This slide carries a dispensing head up and down over 150 mm. Datum: the mounting face of its two guide blocks, the rail's centre line and the lower block's centre, in mm.

- Blocks: 34 wide, second one 68 higher; each has two M4 threads 26 apart.
- Nut housing, 49.5 wide, on the front: four M4 at heights 19 and 37, ±20.
- Tool foot on the lower end, 212 down: four M5, two 4 mm dowels.
- At the top of the stroke a fixed bearing bracket starts at height 66. It leaves a passage 44 wide and 12.5 deep. A stop buffer 10 across hangs from it down to height 60, 20 ahead and 30 to the spring's side.
- Below, the slide passes an opening 73 wide, 37 deep at the sides but only 13 deep over the middle 47.
- Four M4 screws behind it, at heights −164.5 and −69.5, ±16, must be reachable with the slide raised.
- A spring hooks on behind, at height −167, 27 to one side.
- The home sensor's flag sits on the slide's other side: two M3 at heights 47 and 54, 5 ahead of the datum face.
- Load: 61 N, 110 ahead of the datum face.
- 300 a year.

The head hangs 212 mm below the lower block and 110 mm ahead, so bending decides the section: 61 × 110 = 6.7 N·m. A bare plate 70 × 10 mm would bend about 0.37 mm at the foot. Two ribs, 10 mm thick and 24 mm high, make it a channel that is 19 times as stiff, and the figure drops to about 0.02 mm. The nut housing fits between the ribs.

I mill it from 6061. One set of tools makes the channel, the seats and the threads, and aluminium keeps the lifted mass low.

The upper guide block runs in under the bearing bracket, which a slide of full width would strike. So the full width ends at height 58, and only a tongue 40 mm wide carries on under the bracket.

Small edges beside each block set both in line. Four 8 mm holes let a key and M4 heads through to the screws behind. The ribs' lower ends take two of the tool foot's screws, 21 mm ahead of the other two, so that the foot resists tipping.

CAD program (build123d, mm):

```python
"""Z slide. X points up, Y across and Z ahead, so UP below means ahead; the brief's datum lies at X 177, Y 0, Z 24."""

from math import radians, sin, tan
from build123d import *

CUT, ADD = Mode.SUBTRACT, Mode.ADD
UP, DOWN, RIGHT, LEFT, BACK, FRONT = (0, 0, 1), (0, 0, -1), (1, 0, 0), (-1, 0, 0), (0, 1, 0), (0, -1, 0)
SIDES = (-1, 1)
PITCH = {3: 0.5, 4: 0.7, 5: 0.8, 6: 1.0, 8: 1.25}
TAP_DRILL = {3: 2.5, 4: 3.3, 5: 4.2, 6: 5.0, 8: 6.8}
CLEARANCE = {3: 3.4, 4: 4.5, 5: 5.5, 6: 6.6, 8: 9.0}
COUNTERBORE = {3: 6.5, 4: 8.0, 5: 10.0, 6: 11.0, 8: 15.0}
POINT_ANGLE = 140
LEAD_IN = 0.5
TIGHT = -0.01
BEAM_Z = 565
Z_FOOT_Z = 505
BLOCK_L = 40
BLOCK_W = 34
BLOCK_H = 24
BLOCK_SCREWS = 26
LIP_W, LIP_H = 3, 2  # reference edges, against which a rail or its blocks are set
CARRIAGE_T = 10
CARRIAGE_TOP = BLOCK_H + CARRIAGE_T
X_EAR_V = 47.5
X_EAR_SCREW_U = 16
FLAG_SCREWS = (4, 11)
BUFFER_W = BLOCK_H + CARRIAGE_T / 2
Z_BLOCKS = (177, 245)
SLIDE_W = 70
SLIDE_U = (-35, 235)
SLIDE_RIB_T, SLIDE_FRONT, TONGUE_W, TONGUE_U = 10, 58, 40, 255  # the slide is a channel; its tongue carries the upper block
HOUSING_U = (190, 220)
Z_SPRING_V = 27
Z_POSTS = (10, 232)
Z_EAR_SCREWS = [(BEAM_Z - Z_FOOT_Z + s * X_EAR_V, t * X_EAR_SCREW_U) for s in SIDES for t in SIDES]
HOUSING_SCREWS = [(u, s * 20) for u in (HOUSING_U[0] + 6, HOUSING_U[1] - 6) for s in SIDES]
SLIDE_RIB_V = (SLIDE_W - SLIDE_RIB_T) / 2
FOOT_SCREWS = [(s * v, w) for v, w in ((12, BUFFER_W), (SLIDE_RIB_V, 50)) for s in SIDES]
FOOT_DOWELS = [(s * SLIDE_RIB_V, BUFFER_W + 1) for s in SIDES]
DOWEL_DEEP = 6.5


def blend(before, corner, after, radius):
    """Start, middle and end of the arc that rounds a corner."""
    a, b = (before - corner).normalized(), (after - corner).normalized()
    half = radians(a.get_angle(b)) / 2
    return corner + a * radius / tan(half), corner + (a + b).normalized() * radius * (1 / sin(half) - 1), corner + b * radius / tan(half)


def outline(corners):
    """A face through corners (x, y) or (x, y, radius)."""
    points = [Vector(c[0], c[1]) for c in corners]
    turns = [blend(points[k - 1], points[k], points[(k + 1) % len(points)], c[2]) if len(c) > 2 and c[2] else (points[k],) for k, c in enumerate(corners)]
    edges = []
    for turn, following in zip(turns, turns[1:] + turns[:1]):
        if len(turn) == 3:
            edges.append(Edge.make_three_point_arc(*turn))
        if (following[0] - turn[-1]).length > 1e-6:
            edges.append(Edge.make_line(turn[-1], following[0]))
    return Face(Wire(edges))


def rectangle(a, b, radius=0):
    return [(a[0], b[0], radius), (a[1], b[0], radius), (a[1], b[1], radius), (a[0], b[1], radius)]


def about(width, middle=0):
    return middle - width / 2, middle + width / 2


def mirrored(half):
    """A half outline, completed across its second axis."""
    return half + [(-c[0], *c[1:]) for c in reversed(half)]


def prism(axis, corners, span, mode=ADD):
    """Extrudes an outline along X (corners in y, z), Y (x, z) or Z (x, y)."""
    low, high = sorted(span)
    plane, way = {"X": (Plane.YZ.offset(low), RIGHT), "Y": (Plane.XZ.offset(-low), BACK), "Z": (Plane.XY.offset(low), UP)}[axis]
    extrude(plane * outline(corners), high - low, way, mode=mode)


def slab(x, y, z, mode=ADD):
    prism("Z", rectangle(x, y), z, mode)


def seat(point, way):
    return Location(Plane(point, z_dir=way))


def turned(profile, way=UP, points=((0, 0, 0),), mode=ADD):
    """Revolves a closed profile of (diameter, height) about an axis through each point."""
    body = Solid.revolve(Plane.XZ * outline([(c[0] / 2, *c[1:]) for c in profile]), 360, Axis.Z)
    with Locations(*[seat(p, way) for p in points]):
        add(body, mode=mode)


def rod(d, span, way=UP, points=((0, 0, 0),), mode=ADD):
    turned([(0, span[0]), (d, span[0]), (d, span[1]), (0, span[1])], way, points, mode)


def sink(steps, way, points):
    """Holes of (diameter, depth) steps, entered from a face that looks along way."""
    turned([(0, 0), *[(d, -z) for d, z in steps], *([(0, -steps[-1][1])] if steps[-1][0] else [])], way, points, CUT)


def tip(d, depth):
    return [(d, depth), (0, depth + d / 2 / tan(radians(POINT_ANGLE / 2)))]


def drilled(d, depth, way, points):
    sink([(d, 0), (d, depth)], way, points)


def tapped(size, depth, way, points):
    """A blind thread, with its pilot drilled three pitches deeper."""
    sink([(size, 0), (size, depth), (TAP_DRILL[size], depth), *tip(TAP_DRILL[size], depth + 3 * PITCH[size])], way, points)


def counterbored(size, recess, depth, way, points):
    sink([(COUNTERBORE[size], 0), (COUNTERBORE[size], recess), (CLEARANCE[size], recess), (CLEARANCE[size], depth)], way, points)


def jig_reamed(d, depth, way, points):
    """A blind H7 dowel hole with a lead-in, reamed right down to the drill's point."""
    sink([(d + 2 * LEAD_IN, 0), (d, LEAD_IN), *tip(d, depth)], way, points)


def at_x(x, points):
    return [(x, y, z) for y, z in points]


def at_z(z, points):
    return [(x, y, z) for x, y in points]


def block_holes(centres):
    return [(u, v + s * BLOCK_SCREWS / 2) for u, v in centres for s in SIDES]


Z_BLOCK_HOLES = block_holes([(u, 0) for u in Z_BLOCKS])

low, high = SLIDE_U
side, tongue, groove_end = SLIDE_W / 2, TONGUE_W / 2, HOUSING_U[0] - 10
with BuildPart() as slide:
    prism("Z", [(u, v, r) for v, u, r in mirrored([(side, low, 0), (side, high, 0), (tongue, high, 6.5), (tongue, TONGUE_U, 0)])], (BLOCK_H, CARRIAGE_TOP))
    for s in SIDES:
        slab(SLIDE_U, about(SLIDE_RIB_T, s * SLIDE_RIB_V), (CARRIAGE_TOP, SLIDE_FRONT))
        slab((low, groove_end), about(3, s * (side - 3.5)), (SLIDE_FRONT - 1, SLIDE_FRONT), CUT)
        rod(3, (SLIDE_FRONT - 1, SLIDE_FRONT), UP, [(groove_end, s * (side - 3.5), 0)], CUT)
    for u in Z_BLOCKS:
        slab(about(BLOCK_L / 2, u), (-BLOCK_W / 2 - LIP_W, -BLOCK_W / 2), (BLOCK_H - LIP_H, BLOCK_H))
    counterbored(4, 4.5, CARRIAGE_T, UP, at_z(CARRIAGE_TOP, Z_BLOCK_HOLES))
    drilled(4, CARRIAGE_T, UP, at_z(CARRIAGE_TOP, HOUSING_SCREWS))
    tapped(4, 9.5, DOWN, [(Z_POSTS[0], Z_SPRING_V, BLOCK_H)])
    drilled(COUNTERBORE[4], CARRIAGE_T, UP, at_z(CARRIAGE_TOP, Z_EAR_SCREWS))
    tapped(5, 12, LEFT, at_x(low, FOOT_SCREWS))
    jig_reamed(4 + TIGHT, DOWEL_DEEP + 0.5, LEFT, at_x(low, FOOT_DOWELS))
    tapped(3, 5, FRONT, [(high - u, -side, BUFFER_W) for u in FLAG_SCREWS])

result = slide.part
```
